- A fixed stub on which a linkage plate swings at a handling arm's elbow.
- Datum: floor of a 96 mm recess, 12 mm deep, in the arm. Distances run outward.
- Nine M8 x 35 socket screws pass through the stub and 18 mm of arm into a reducer that lies beyond. They stand on a 76 mm circle, in threes 24 degrees apart.
- Two taper roller bearings, 25 x 47 x 15, with their inner rings' outer faces at 26 and 78 mm.
- A lip seal for a 30 mm shaft lies at 18 to 25 mm. It is pushed on from the free end.
- An M8 screw with a washer holds the bearings; a 0.5 mm shim under the washer sets their preload.
- Rare worst load, when a stop is hit: 7 kN across the axis 39 mm behind the datum, and 7.5 kN at 10 mm, both through the plate.
- Grease inside. 300 a year.

The stop load decides the material. At the first bearing's shoulder, 26 mm out, the bending is at most 7 x 65 + 7.5 x 16 = 575 N m. A 25 mm shaft then sees about 375 MPa, and a little more under the bearing, which calls for heat-treated 42CrMo4 rather than plain carbon steel.

The piece is round throughout, so it is turned from bar. The pilot, the seal's land and the seats are turned and then ground, all three in one holding, which keeps the bearings true to the elbow's axis.

The flange fills the 96 mm recess and is 14 mm thick. The screw heads sink 9 mm into it, which leaves 5 mm under each head.

A 30 mm land 12 mm long carries the seal, and its shoulder locates the first bearing. A 2 mm ramp at its outer end lets the lip slide on unhurt. The 25 mm seat is 51.5 mm long, 0.5 short of the bearing stack, which leaves room for the shim.

The seat meets the first bearing's shoulder in a radius of 0.4 mm. No grinding wheel leaves a sharp corner, and in one the stop load's 375 MPa could start a crack. The radius clears the bearing's own 0.6 mm corner, so the inner ring still sits flat on the shoulder.

CAD program (FreeCAD, mm):

```python
"""Elbow journal."""

import math
import FreeCAD as App
import Part
from FreeCAD import Vector

PITCH = {3: 0.5, 4: 0.7, 5: 0.8, 6: 1, 8: 1.25, 10: 1.5, 12: 1.75, 14: 2}
CLEAR = {3: 3.4, 4: 4.5, 5: 5.5, 6: 6.6, 8: 9, 10: 11}
SINK = {3: 6, 4: 8, 5: 10, 6: 11, 8: 14, 10: 17.5}
LEAD, RAMP = 0.8, 2  # lead-in of seats and pilots; its length where a seal's lip rides over it
DRILL_POINT = 140


def polar(r, angle, at=(0, 0)):
    return at[0] + r * math.cos(math.radians(angle)), at[1] + r * math.sin(math.radians(angle))


BOLT_PCD, BOLT, SPREAD = 76, 8, 24


def carrier_spots():
    return [polar(BOLT_PCD / 2, a + k * SPREAD) for a in (60, 180, 300) for k in (-1, 0, 1)]


JOURNAL_FLANGE, JOURNAL_SEAT = (96, 14), 100
TAPER = (25, 47, 15, 11.5)  # 32005: bore, outside, width, outer ring
SEAL = (30, 47, 7)
SHIM = 0.5  # DIN 988, picked in steps of 0.05 at assembly to preload the taper roller bearings
SHAFT_FIT = 0.01
PLATE_HUB = (48, 118, 184)
PLATE_BEARING = PLATE_HUB[1] + SEAL[2] + 1  # back of the first inner ring
PLATE_SPREAD = 22


def line(*points):
    """The edges through (r, z) points on the XZ plane."""
    return Part.makePolygon([Vector(r, 0, z) for r, z in points]).Edges


def spun(edges):
    """A body of revolution about z from a closed half outline."""
    return Part.Face(Part.Wire(edges)).revolve(Vector(0, 0, 0), Vector(0, 0, 1), 360)


def tapped(z, m, depth):
    """The tool for a tapped hole on the axis, down from z."""
    pitch = PITCH[m]
    core = round(m - pitch + 0.01, 1) / 2
    bottom = z - depth - 3 * pitch
    point = core / math.tan(math.radians(DRILL_POINT / 2))
    return spun(line((0, bottom - point), (core, bottom), (core, z - depth),
                     (m / 2, z - depth), (m / 2, z), (0, z), (0, bottom - point)))


JOURNAL_LAND = PLATE_BEARING - JOURNAL_SEAT - JOURNAL_FLANGE[1]
JOURNAL_SEATS = 2 * TAPER[2] + PLATE_SPREAD
JOURNAL_ROOT = 0.4  # radius between seat and shoulder; it clears the bearing's own corner of 0.6

flange_r = JOURNAL_FLANGE[0] / 2 - SHAFT_FIT
land_r = SEAL[0] / 2
seat_r = (TAPER[0] - SHAFT_FIT) / 2
flange_z = JOURNAL_FLANGE[1]
shoulder_z = flange_z + JOURNAL_LAND
end_z = shoulder_z + JOURNAL_SEATS - SHIM

root_start = (seat_r + JOURNAL_ROOT, shoulder_z)
root_end = (seat_r, shoulder_z + JOURNAL_ROOT)
root_offset = JOURNAL_ROOT * (1 - math.sqrt(0.5))
root = Part.Arc(Vector(root_start[0], 0, root_start[1]),
                Vector(seat_r + root_offset, 0, shoulder_z + root_offset),
                Vector(root_end[0], 0, root_end[1])).toShape()

journal = spun(
    line((0, 0), (flange_r - LEAD, 0), (flange_r, LEAD), (flange_r, flange_z), (land_r, flange_z),
         (land_r, shoulder_z - RAMP), (land_r - LEAD, shoulder_z), root_start)
    + [root]
    + line(root_end, (seat_r, end_z - LEAD), (seat_r - LEAD, end_z), (0, end_z), (0, 0))
)

tools = []
for x, y in carrier_spots():
    sink = Part.makeCylinder(SINK[BOLT] / 2, 9, Vector(x, y, flange_z - 9))
    clear = Part.makeCylinder(CLEAR[BOLT] / 2, flange_z + 1, Vector(x, y, -1))
    tools.append(sink.fuse(clear))
tools.append(tapped(end_z, 8, 18))

result = journal.cut(tools)
Part.show(result)
```
